Every motor must carry its ratings for life, on the finned side of its frame. Zero is the middle of the seat.

The seat is four small pads between the fins, which together form part of a cylinder of R 140.3 whose axis runs parallel to the motor's. Each pad has a 2.5 mm hole for a grooved drive rivet with a 4.6 mm head. The holes lie 29.5 mm either side of the middle lengthways, and 20 mm either side measured round the curve. The fin tips between the pads are 0.3 mm lower.

The text needs a field of at least 55 by 35 mm. The plate will be hosed, wiped and baked by the frame's heat, and must stay readable. 30,000 a year.

Heat and washing rule out a sticker, so this is a metal plate: aluminium 5052-H32, 0.5 mm thick, which doesn't rust and bends easily to the seat.

It measures 68 by 49 mm. That leaves 4.5 mm from each hole's centre to the edges, about 3 mm of metal, so the edge doesn't bulge when the holes are punched. The text field fits between the upper and lower rivets.

The holes are 2.9 mm for 2.5 mm rivets. The 0.2 mm all round takes up errors between four drilled holes, and the 4.6 mm heads still cover them.

Holes and outline are cut in one stroke of a compound die, so they always agree. The plate is then rolled to R 140.3. It lies flat on all four pads without being forced, and the rivets don't have to hold it down against its own spring.

CAD program (CadQuery, mm):

```python
"""Rating plate. Curved about X; the middle of its back is the origin."""

from math import degrees
import cadquery as cq

FIN_ARC = 140
PLATE_L = 68
PLATE_H = 49
PLATE_T = 0.5
PLATE_R = FIN_ARC + 0.3
RIVET_EDGE = 4.5
RIVET_D = 2.5
RIVET_TURN = degrees((PLATE_H / 2 - RIVET_EDGE) / PLATE_R)
RIVETS = [(x * (PLATE_L / 2 - RIVET_EDGE), 0) for x in (-1, 1)]

turn = degrees(PLATE_H / PLATE_R)
axis = ((0, 0, -PLATE_R), (1, 0, -PLATE_R))
plate = (
    cq.Workplane("XZ")
    .rect(PLATE_L, PLATE_T, centered=(True, False))
    .revolve(turn, (0, -PLATE_R, 0), (1, -PLATE_R, 0))
    .rotate(*axis, -turn / 2)
)

holes = (
    cq.Workplane("XY")
    .pushPoints(RIVETS)
    .circle(RIVET_D / 2 + 0.2)
    .extrude(2 * PLATE_T, both=True)
)
for a in (-1, 1):
    plate = plate.cut(holes.rotate(*axis, a * RIVET_TURN))

result = plate
```
